- Clamps a stack of lenses inside the aluminium cell of an eyepiece; it does not set their position.
- Depths are measured from the cell's open end.
- Cell: female M27 x 0.5 from 0 to 3, a 27.2 mm relief to 4, then a 26 mm bore.
- The last lens presents a flat glass rim, 24 to 25.3 mm across, at a depth of 3.4, give or take 0.3 with lens tolerances.
- The middle 24 mm carries light and stays open.
- Clamp force about 18 N, from 100 N mm on a two-pin key.
- Must stay within the cell's end and must not glint.
- 5 to 40 °C, dry; 10,000 a year.

A plain threaded ring is enough, since the lens seat at the far end does the locating. It is 3 mm high on M27 x 0.5. With the lens rim at 3.4 mm it sits 0.4 mm inside the cell, with over 2 mm of thread engaged. It can still go about 0.6 mm deeper before the relief ends, so a short stack is clamped too.

The hole is 24 mm, matching the clear diameter. The pressing face covers the whole flat rim of the glass. Both outer edges have 0.3 mm chamfers, which start the thread. Two slots, 1.5 mm wide and 1 mm deep, cross the rear face and are open at that end, so the key drops straight in and a mill cuts both in one pass.

Brass C360 takes a clean fine thread and doesn't gall in aluminium. The ring is turned from tube, slotted and blackened against glare.

CAD program (OpenSCAD, mm):

```openscad
// Retainer. z = 0 is the slotted rear face, about 0.4 mm inside the cell's open end; z rises toward the lenses.

$fn = 96;

EDGE = 0.3;  // chamfer on both outer edges
BODY_D = 35;
RETAINER_THREAD = 27;
CLEAR_D = 24;
RETAINER_H = 3;
SLOT_W = 1.5;  // for a two-pin key
SLOT_DEPTH = 1;
eps = 0.01;

module chamfered_disc(r, h, c) {
    rotate_extrude()
        polygon([
            [0, 0], [r - c, 0], [r, c],
            [r, h - c], [r - c, h], [0, h]
        ]);
}

difference() {
    chamfered_disc(RETAINER_THREAD / 2, RETAINER_H, EDGE);

    translate([0, 0, -eps])
        cylinder(r = CLEAR_D / 2, h = RETAINER_H + 2 * eps);

    translate([-BODY_D / 2, -SLOT_W / 2, -eps])
        cube([BODY_D, SLOT_W, SLOT_DEPTH + eps]);
}
```
